Inside a robot's shoulder a steel crank turns in a crossed roller bearing, and something has to clamp the bearing's inner ring to the crank's end; 600 a year. The ring is 40 mm in bore and 51.5 mm over its face, and the crank's journal stops 1.5 mm short of that face, with eight M3 threads on a 33 mm circle. A drive linkage pulls the crank lengthwise with up to 540 N, in either direction. It also pulls it sideways with up to 4.2 kN, on a line that passes up to 19 mm from the bearing's middle, and so tilts it with up to 80 N m. Beyond the ring there is only a round recess 47 mm across and 3.5 mm deep, which doesn't turn with it.

The space is a disc, so the part is one: 45 mm across, laser cut from S500MC steel and zinc plated. That leaves 1 mm to the recess all round and overlaps the bearing's inner ring by 2.5 mm.

I take a 3.04 mm sheet, which leaves 0.46 mm endwise. Screw heads on top would hit the recess, so the eight M3 are countersunk. Their heads are 1.85 mm deep and leave more than 1 mm of steel underneath.

Because the journal ends below the ring's face, the plate touches only the ring and the screws' whole pull goes into the clamp. The linkage's 540 N comes to about 68 N a screw, but the tilt asks for far more: 2 x 80 N m over the ring's gripped radius of 21 mm is 7.6 kN, so the clamp needs 8.2 kN in all, or 1.0 kN a screw. Tightened to 0.9 N m the screws give about 1.5 kN each, 12 kN together, and with that the ring can't shift when the pull reverses.

That preload settles the steel. It bends the plate over the 4 mm between the screws' circle and the ring, to about 240 MPa, and to 350 MPa between the holes, where a third of the section is gone. Mild steel yields at 235 MPa, so a plate of it would dish and the clamp go slack. S500MC yields at 500 MPa, 1.4 times the highest stress, and needs no more thickness. Holes and countersinks are made in a jig after cutting.

The model, in CadQuery:

```python
"""Crank plate."""

import cadquery as cq

SHEET_11 = 3.04  # S500MC: the screws' preload would bend mild steel for good
CRANK_PLATE_D = 45

plate = (
    cq.Workplane("XY")
    .circle(CRANK_PLATE_D / 2)
    .extrude(SHEET_11)
    .faces(">Z")
    .workplane(origin=(0, 0, SHEET_11))
    .polarArray(33 / 2, 22.5, 360, 8)
    .cskHole(3.4, 6.7, 90)
)

result = plate
```
